A drone's battery lies on a flat tray above two round payload rails. Design the support between rail and tray; four are used, two on each rail.

The rail is an aluminium tube, 12 mm outside, 1 mm wall. The tray is 2 mm laminate with its underside 16 mm above the rail's axis, and has a 3.4 mm hole straight over the rail at each support. The two supports on a rail stand 32 mm apart.

Battery and tray weigh about 1.5 kg. A hard landing at 10 g, with the battery nearer the rear pair, brings 65 N down on one support. The tray must not creep along the rail, but its position has to be adjustable, and the tube must not be drilled. The supports are reached from the side with a hex key. Yearly need: 800.

An adjustable grip on an undrilled tube means a split clamp. I mill it flat from 6061, 7 mm thick, so that outline and bore come from one side.

The ring is 17 mm outside with a 12.04 mm bore, a wall of about 2.5 mm. A 1 mm slit at the bottom runs through a lug 10 mm wide, and an M3 screw closes it from the side, where the key can reach. At 0.5 N m the screw pulls with about 830 N. With a friction of 0.15 on both halves, that resists at least 250 N along the rail.

A post 9 mm wide rises to 16 mm over the axis, and the tray rests on its flat top. Its M3 thread is 7.5 mm deep, and the drill's point stops over 1 mm short of the bore. The 65 N load is small for this section; the thread sets its size, with 2 mm of metal on the wide sides and 3 on the others. Blends of 4.2 mm join post and ring.

CAD program (CadQuery, mm):

```python
"""Tray saddle."""

import math
import cadquery as cq

CLEAR = {2.2: 2.4, 3: 3.4}  # clearance holes, ISO 273
SLIT = 1  # saw cut of every clamp
SMALL_LEAD_IN = 0.3
ROOT_THREAD = 7.5
BORE_PLAY = 0.04
LUG_W = 10
LUG_ROOT = 2.1
RAIL_D = 12
RING_D, RING_T, RING_LUG_LOW, RING_SCREW_Z, POST_W = 17, 7, -14, -10.9, 9
SADDLE_H = 16


def blind_thread(d, length):
    """A tapped hole down from y = 0, with the tap drill's run-out and point under it."""
    pitch = {3: 0.5, 4: 0.7}[d]
    drill = (d - pitch) / 2
    depth = length + 1.6 * pitch
    return [
        (0, 0),
        (d / 2, 0),
        (d / 2, -length),
        (drill, -length),
        (drill, -depth),
        (0, -depth - drill * math.tan(math.radians(20))),
    ]


half = POST_W / 2
ring_r = RING_D / 2
bore_r = (RAIL_D + BORE_PLAY) / 2
post_y = math.sqrt(ring_r**2 - half**2)  # where the post meets the ring
lug_y = -math.sqrt(ring_r**2 - (LUG_W / 2) ** 2)  # where the lugs meet the ring

# A ring for the rail, flat in x and y, under its post
clamp = (
    cq.Workplane("XY")
    .moveTo(-half, SADDLE_H)
    .lineTo(half, SADDLE_H)
    .lineTo(half, post_y)
    .threePointArc((ring_r, 0), (LUG_W / 2, lug_y))
    .lineTo(LUG_W / 2, RING_LUG_LOW)
    .lineTo(-LUG_W / 2, RING_LUG_LOW)
    .lineTo(-LUG_W / 2, lug_y)
    .threePointArc((-ring_r, 0), (-half, post_y))
    .close()
    .extrude(RING_T)
)

# Post roots, lug roots and lug corners
clamp = clamp.edges("|Z").filter(lambda e: abs(e.Center().y - post_y) < 0.01).fillet(4.2)
clamp = clamp.edges("|Z").filter(lambda e: abs(e.Center().y - lug_y) < 0.01).fillet(LUG_ROOT)
clamp = clamp.edges("|Z").filter(lambda e: abs(e.Center().y - RING_LUG_LOW) < 0.01).fillet(0.8)

# Rail bore with a lead-in at both ends
rail = (
    cq.Workplane("XZ")
    .polyline(
        [
            (0, 0),
            (bore_r + SMALL_LEAD_IN, 0),
            (bore_r, SMALL_LEAD_IN),
            (bore_r, RING_T - SMALL_LEAD_IN),
            (bore_r + SMALL_LEAD_IN, RING_T),
            (0, RING_T),
        ]
    )
    .close()
    .revolve(360, (0, 0, 0), (0, 1, 0))
)
clamp = clamp.cut(rail)

clamp = clamp.cut(
    cq.Workplane("XY")
    .box(SLIT, RING_D, RING_T, centered=(True, False, False))
    .translate((0, -RING_D, 0))
)

# M3 across the slit: clear in the lug under the head, tapped in the other
screw = cq.Workplane("YZ", origin=(LUG_W / 2, RING_SCREW_Z, RING_T / 2))
clamp = clamp.cut(screw.circle(3 / 2).extrude(-LUG_W))
clamp = clamp.cut(screw.circle(CLEAR[3] / 2).extrude(-LUG_W / 2))

# Tapped hole in the post's top
thread = (
    cq.Workplane("XY", origin=(0, SADDLE_H, RING_T / 2))
    .polyline(blind_thread(3, ROOT_THREAD))
    .close()
    .revolve(360, (0, 0, 0), (0, 1, 0))
)

result = clamp.cut(thread)
```
